Where the upper tube of a telescopic handlebar column leaves the lower one, this part guides it without rattle, finishes the cut edge and ends the travel both ways, outdoors; a pull of 150 N on the grip at full height presses the upper tube against it with about 0.7 kN, fore or aft. The lower tube is a flat oval, 45 × 29 mm with 11.5 mm corners and a 2.2 mm wall, and the upper one is 37 × 21 mm with 7.5 mm corners, both true to 0.1 mm a side. Measured from the lower tube's top, a nut flange 21.5 mm across lies inside the rear wall with its centre 22 mm down and is fitted first, a bush on the upper tube must be stopped 34 mm down, and a 9.5 mm screw head on that tube's side must land with its centre about 24 mm up; we need 20,000 a year.

Between the tubes there is only 1.8 mm a side, so the guide must be a thin sleeve backed by the lower tube. Glass-filled nylon, PA6-GF30, is stiff enough for that. The 0.7 kN spread over a band 5 mm high on the upper tube's 22 mm flat is about 6 MPa.

The sleeve reaches 34 mm down, where its end stops the bush. It has 0.12 mm a side toward the lower tube for glue at its top, and half a degree of draft widens this to about 0.42 mm at its lower end. The bore is tightest at a waist 8 mm down, with 0.2 mm a side of sliding play, and opens by half a degree both ways. Two mould cores meet there and pull out at opposite ends.

A notch about 23 mm wide, open at the sleeve's lower end, lets it slide down past the nut's flange.

Above, a head stands 0.4 mm proud of the lower tube and hides the sawn edge. Its top slants at 28 degrees and is 18 mm high on the axis, where the screw head lands.

The model, in CadQuery:

```python
"""Collar. z runs up the column's axis, with the lower tube's top at z = 642; y points to the rear."""

import math
import cadquery as cq

LOWER, UPPER = (45, 29, 11.5), (37, 21, 7.5)
LOWER_WALL = 2.2
SLIDING_PLAY = 0.2
SEAT_PLAY = 0.12
LOWER_TOP = 642
COLLAR_TOP, COLLAR_SLANT = 660, 28
COLLAR_SLEEVE, COLLAR_WAIST = 34, 634
KNOB_Z = 620


def tan(degrees):
    return math.tan(math.radians(degrees))


def oval(section, grow=0):
    """A tube's section round the column's axis, as a rounded polygon."""
    w, d, r = section
    return cq.Sketch().rect(w + 2 * grow, d + 2 * grow).vertices().fillet(r + grow)


def pad(outline, start, end, draft):
    """Extrudes an outline along z from start to end. It narrows on its way by the draft."""
    plane = cq.Plane(origin=(0, 0, start), xDir=(1, 0, 0), normal=(0, 0, math.copysign(1, end - start)))
    return cq.Workplane(plane).placeSketch(outline).extrude(abs(end - start), taper=draft)


bottom, top = LOWER_TOP - COLLAR_SLEEVE, COLLAR_TOP + 12

# The slanted top
above = (
    cq.Workplane("YZ")
    .polyline([
        (-20, COLLAR_TOP - 20 * tan(COLLAR_SLANT)),
        (20, COLLAR_TOP + 20 * tan(COLLAR_SLANT)),
        (20, top + 5),
        (-20, top + 5),
    ])
    .close()
    .extrude(30, both=True)
)
collar = pad(oval(LOWER, 0.4), LOWER_TOP, top, 1).cut(above)

# The sleeve inside the lower tube
collar = collar.union(pad(oval(LOWER, -LOWER_WALL - SEAT_PLAY), LOWER_TOP, bottom, 0.5))

# The bore for the upper tube is narrowest at the waist and widens to both ends
for end in (bottom, top):
    mouth = oval(UPPER, SLIDING_PLAY + abs(end - COLLAR_WAIST) * tan(0.5))
    collar = collar.cut(pad(mouth, end, COLLAR_WAIST, 0.5))

# The notch for the knob, in the rear wall
notch = (
    cq.Sketch()
    .polygon([
        (11.6, bottom - 1),
        (11.1, KNOB_Z + 11.4),
        (-11.1, KNOB_Z + 11.4),
        (-11.6, bottom - 1),
        (11.6, bottom - 1),
    ])
    .vertices(">Y")
    .fillet(10)
)
collar = collar.cut(cq.Workplane("XZ").placeSketch(notch).extrude(-20))

result = collar
```
